This plate joins the couch's load cell to the four couplers that lock the removable tabletop.

Datum: the table's yaw axis, with x toward the patient's head.
- Below: the cell's hub, 130 across, with a 50 spigot and twelve M8 threads on a 104 circle.
- Above: four couplers, 96 across, at x ±104 and y ±52. Each has a 25 spigot and four M8 screws on a 74 circle.
- Four overload posts with 16 mm necks come up on a 224 circle, at 58°, 122°, 238° and 302°. They are sleeves with 0.5 of play round their M10 screws, and each has a shoulder 0.2 below a 16 mm plate and a washer 0.2 above it, which the plate meets at about 4 kN m. They must stay free until the cell is overloaded.
- A cover ring, 396 inside, stands on the plate with four M4 screws on a 312 circle, at 62°, 120°, 232° and 305°.
- A junction board, 100 × 64, stands on top with its middle at x 0, y -112, on four M3 threads 90 × 54 apart. The table's earth lug has an M5 thread at x 0, y 92.
- A 60 mm square motor stands below, 156 off the axis. Its power plug stands 16 out of one side, square to the radius. It must lift out upward at one yaw angle.

The top, with a patient sitting on its head end, tips the plate with 3.4 kN m. Four a year.

The couplers reach 164 from the axis and the cover ring's screws are at 156, so a disc 336 across carries both and stays inside the ring.

The tipping moment puts 3.4 / 0.208 = 16.3 kN on each pair of couplers. At the edge of the cell's hub, 65 out, that bends the plate with 16.3 kN × 39 mm = 636 N m. The hub takes that up over its own 130 mm at most, not over the whole disc, and no hole cuts the plate there. In a 16 mm plate the stress is then roughly 115 MPa. 6061-T6 yields at 240 MPa, so it carries that twice over. The 16 mm also leaves the couplers' M8 screws 12 mm of thread, one and a half diameters.

The post holes are 17, so the 16 mm necks stand 0.5 clear, provided that they are centred before their screws are tightened. The washers over the plate leave only 0.2, which a usual ±0.2 on the thickness could use up. About 4 kN m closes that gap, so 3.4 kN m takes 0.2 × 3.4 / 4 = 0.17 of it. The plate may then be 16.03 thick at most, and must be milled to 16 +0/-0.05. Then the cell sees the whole load. The hub screws are sunk on hardened washers. A notch 84 wide, cut in from the rim to 112, lets the motor pass. With its plug the motor is 60 + 16 = 76 wide. The plug stands out of one side only, so the table is yawed about 3° off the motor's middle to bring the notch over both. At that slant they take up about 77 between the notch's walls: one of 76 would be 1 too narrow, and 84 leaves 3.5 on each side. No hole is in the way.

I mill it from a sawn disc, with the seats that belong together cut in one clamping.

CAD program (FreeCAD, mm):

```python
"""Coupler plate.

z counts from the couch's pitch axis: the plate's underside lies at z = 368 and its top at 384.
J4, J5, J6 and J7 are the couch's lift, roll, pitch and yaw joints.
"""

import FreeCAD as App
import Part
from FreeCAD import Vector
import math

PITCH = {3: 0.5, 5: 0.8}
CORE = {3: 2.5, 5: 4.2}
CLEARANCE = {8: 9}
WASHER = {8: 16}  # outer diameter, ISO 7089

PLATE_OUTER, PLATE_THICK, PLATE_NOTCH = 336, 16, (112, 84)
CELL_SPIGOT, CELL_HUB_CIRCLE = 50, 104
COUPLER_CIRCLE, COUPLER_X, COUPLER_Y, COUPLER_SPIGOT = 74, 104, 52, 25
OVERLOAD_HOLE, OVERLOAD_CIRCLE, OVERLOAD_ANGLES = 17, 224, (58, 122, 238, 302)
EARTH_SCREW = 5
BOARD_HOLES = (90, 54)
PLATE_Z = 368
COUPLER_Z = PLATE_Z + PLATE_THICK


def polar(radius, angle):
    return radius * math.cos(math.radians(angle)), radius * math.sin(math.radians(angle))


def spread(count, start=0):
    return [start + 360 * k / count for k in range(count)]


def circle_of(diameter, angles, centre=Vector(0, 0, COUPLER_Z)):
    return [centre + Vector(*polar(diameter / 2, a), 0) for a in angles]


def corners(x, y, centre=Vector(0, 0, COUPLER_Z)):
    return [centre + Vector(i * x, j * y, 0) for i in (-1, 1) for j in (-1, 1)]


def drilled(spots, diameter, depth):
    return [Part.makeCylinder(diameter / 2, depth, s - Vector(0, 0, depth)) for s in spots]


def cleared(spots, size, grip, sunk):
    """Clearance holes under the heads, and counterbores for their washers."""
    return drilled(spots, CLEARANCE[size], grip) + drilled(spots, WASHER[size] + 1, sunk)


def tapped(spots, size, depth, blind=True):
    """Threads; a blind one has three pitches of core hole under it."""
    holes = drilled(spots, size, depth)
    if blind:
        holes += drilled(spots, CORE[size], depth + 3 * PITCH[size])
    return holes


COUPLER_FRAMES = corners(COUPLER_X, COUPLER_Y)
COUPLER_BOARD = Vector(0, -112, COUPLER_Z)
COLLAR_SPOTS = circle_of(312, (62, 120, 232, 305))
EARTH = Vector(0, 92, COUPLER_Z)  # the link's own earth point, on bare metal

carrier = Part.makeCylinder(PLATE_OUTER / 2, PLATE_THICK, Vector(0, 0, PLATE_Z))
carrier = carrier.cut(Part.makeCylinder(CELL_SPIGOT / 2, PLATE_THICK, Vector(0, 0, PLATE_Z)))

start, width = PLATE_NOTCH
notch = Part.makeBox(width, PLATE_OUTER - start, PLATE_THICK, Vector(-width / 2, start, PLATE_Z))
notch = notch.makeFillet(12, [e for e in notch.Edges if e.BoundBox.ZLength > 1])
carrier = carrier.cut(notch)  # the yaw motor lifts out through here, with its plug

holes = tapped([EARTH], EARTH_SCREW, 9.5)
holes += cleared(circle_of(CELL_HUB_CIRCLE, spread(12, 15)), 8, PLATE_THICK, 9)
holes += drilled(circle_of(OVERLOAD_CIRCLE, OVERLOAD_ANGLES), OVERLOAD_HOLE, PLATE_THICK)
holes += drilled(COUPLER_FRAMES, COUPLER_SPIGOT, PLATE_THICK)
for frame in COUPLER_FRAMES:
    holes += tapped(circle_of(COUPLER_CIRCLE, spread(4, 45), frame), 8, PLATE_THICK, blind=False)
holes += tapped(corners(BOARD_HOLES[0] / 2, BOARD_HOLES[1] / 2, COUPLER_BOARD), 3, 8)
holes += tapped(COLLAR_SPOTS, 4, PLATE_THICK, blind=False)
carrier = carrier.cut(holes)

result = carrier.removeSplitter()
Part.show(result)
```
